- This part drives a syringe's plunger to the right and houses the release nut.
- Datum: deck top, under the lead screw's axis, middle of the part's length.
- Rail carriage: 28.9 long, 20 wide, centred on y -36, top at z 10; four M3 threads, 3 deep, at x ±5 and ±7.5 from its middle.
- Lead screw 8 across, axis z 9, may lie 0.3 off.
- Nut: a 12 mm plunger crossing the screw, from y -11 rearward. It moves 2.2 forward when pressed; then its 14 mm head, underside at y 10.7, must stop on this part.
- Nut spring: 8 outside, from y -8 to -23.
- Thumb plates centred at y -27, z 14.2 to 39, for barrels of 6 to 41.
- Load 196 N at z 25.9. End stops on both sides must meet this part before the carriage.
- Wiped with ethanol. 400 a year.

At 400 pieces a year a block milled from 6061-T6 needs no tool and holds the bores true to the carriage seat. It is hard anodised.

Length is 30, so the block overhangs the 28.9 carriage by 0.55 at each end and meets the stops first. The top is at z 36, 3 below the highest plunger axis. That misses the need: with barrels over 36 the plate bears on the block only below its middle, and the push tips the plunger. The top must rise to z 42, with the screw heads sunk 9.5 instead of 3.5, so that the same screws still reach the carriage. The underside runs 1.2 above the deck.

A step at z 10 sits on the carriage, and its shoulder at y -26 squares the block against the carriage's side. Four M3 screws pass down from the top with sunk heads.

The screw gets a 10 mm hole, 1 mm clear all round. From the rear face at y 8.5 a 12 mm bore goes 23 deep for the nut, then 8.5 across to y -23 for the spring. That rear face is 2.2 from the button's head and so ends its stroke. In front of the spring 3 mm of wall remains before the carriage step.

CAD program (build123d, mm):

```python
"""Pusher."""

from build123d import *

WIDTH = 200
M3_CLEAR = 3.4
BREAK = 0.4  # broken edges round the two end faces
RAIL_Y = -36
CARRIAGE_W = 20
CARRIAGE_TOP = 10
CARRIAGE_HOLES = [(x, y) for x in (-5, 5) for y in (-7.5, 7.5)]
BLOCK_L = 30
HUMP_R = 15
PUSHER_FRONT = -48
PUSHER_REAR = 8.5
PUSHER_H = 36
PUSHER_GAP = 1.2
STEP_Y = RAIL_Y + CARRIAGE_W / 2  # this shoulder squares the pusher on the carriage's datum side
HEAD_HOLE, HEAD_SINK = 6, 3.5
SCREW_Z = 9
NUT_D = 12
PASS_D = 10
NUT_BORE_END = -14.5
SEAT_D = 8.5
PUSHER_SEAT = -23
ALONG_Y = Plane(origin=(0, 0, SCREW_Z), x_dir=(1, 0, 0), z_dir=(0, 1, 0))


def rounded(*corners):
    """A polygon of (x, y) or (x, y, radius) corners."""
    with BuildSketch() as outline:
        Polygon(*[c[:2] for c in corners], align=None)
        for x, y, radius in (c for c in corners if len(c) == 3):
            fillet(outline.vertices().sort_by_distance((x, y, 0))[0], radius)
    return outline.sketch.face() if outline.sketch.face().normal_at().Z > 0 else -outline.sketch.face()


def pusher_outline():
    return rounded((PUSHER_FRONT, PUSHER_GAP), (PUSHER_REAR, PUSHER_GAP), (PUSHER_REAR, PUSHER_H, HUMP_R), (PUSHER_FRONT, PUSHER_H))


with BuildPart() as pusher:
    with BuildSketch(Plane.YZ):
        add(pusher_outline())
    extrude(amount=BLOCK_L / 2, both=True)
    chamfer([edge for face in pusher.faces().filter_by(Axis.X) for edge in face.edges()], BREAK)
    with Locations((0, STEP_Y, 0)):  # seat for the carriage
        Box(WIDTH, WIDTH, CARRIAGE_TOP, align=(Align.CENTER, Align.MAX, Align.MIN), mode=Mode.SUBTRACT)
    with Locations(*[(x, RAIL_Y + y, PUSHER_H) for x, y in CARRIAGE_HOLES]):
        CounterBoreHole(M3_CLEAR / 2, HEAD_HOLE / 2, HEAD_SINK)
    with Locations(Plane.YZ * Pos(0, SCREW_Z)):
        Hole(PASS_D / 2)
    with Locations(ALONG_Y.offset(PUSHER_REAR)):  # for the half nut and its spring
        CounterBoreHole(SEAT_D / 2, NUT_D / 2, PUSHER_REAR - NUT_BORE_END, PUSHER_REAR - PUSHER_SEAT)

result = pusher.part
```
